This upright spacer separates two quartz-glass windows in a photometer cell and carries the sample down to the floor of the chamber beside it. Measured from the centre of its base, the windows lie against it 1 mm in front and behind and set the light path at 2.00 ±0.01 mm; the chamber begins 1.5 mm to the left, and the cell's outer face is 1.5 mm to the right. A flat foot closes the bottom at height 0, and a head rests on the top at 17.5 mm, delivering sample through a round 1.5 mm opening on the centre line. Stray light reaching the spacer must be absorbed. It sees 0.1 ml/s at up to 3 bar, which also pulls the windows away from it with 17 N, then ethanol, bleach and 121 °C in the autoclave. Yearly need: 1,000.

Black quartz glass absorbs the stray light and expands like the windows, so it can be fused between them. The block is sawn from bar and lapped to 2 mm while solid, since its thickness is the light path.

A 1 mm duct runs down the centre. It leaves 0.5 mm of wall in front and behind, too thin to drill alone, so drilling waits until the windows are fused on and back it. Drilled from both ends, it is 8.75 diameters deep each way. A countersink widens its top to the head's 1.5 mm, leaving 0.25 mm of wall there.

At the bottom a slot 1 mm wide and 1.2 mm high runs from the duct to the chamber. It is open below, where the foot closes it, so the sample enters level with the floor, without a sump. Its 1.2 mm² exceeds the duct's 0.79 mm², so it does not throttle the flow.

The part in CadQuery (millimetres):

```python
"""Inlet leg."""

import cadquery as cq

SIDE = 12.5  # standard cuvette footprint, for a cuvette holder of 12.65 to 13
PATH = 2
APERTURE_W = 6.5
APERTURE_H = 17.5  # serves beams 5.5 and 12 above this part's base, which is 3 above the cell's
LEG_W = (SIDE - APERTURE_W) / 2
DUCT_D = 1
PORT_H = 1.2  # slot from the duct to the chamber, closed below by the foot
BORE_D = 1.5  # in the head; the duct is countersunk to it
ON_BASE = (True, True, False)


def make_plain_leg():
    return cq.Workplane("XY").box(LEG_W, PATH, APERTURE_H, centered=ON_BASE)


port = (
    cq.Workplane("XY", origin=(-LEG_W / 2, 0, 0))
    .box(LEG_W / 2, DUCT_D, PORT_H, centered=(False, True, False))
)

leg = (
    make_plain_leg()
    .faces(">Z")
    .workplane(origin=(0, 0, APERTURE_H))
    .cskHole(DUCT_D, BORE_D, 90)
    .cut(port)
)

result = leg
```
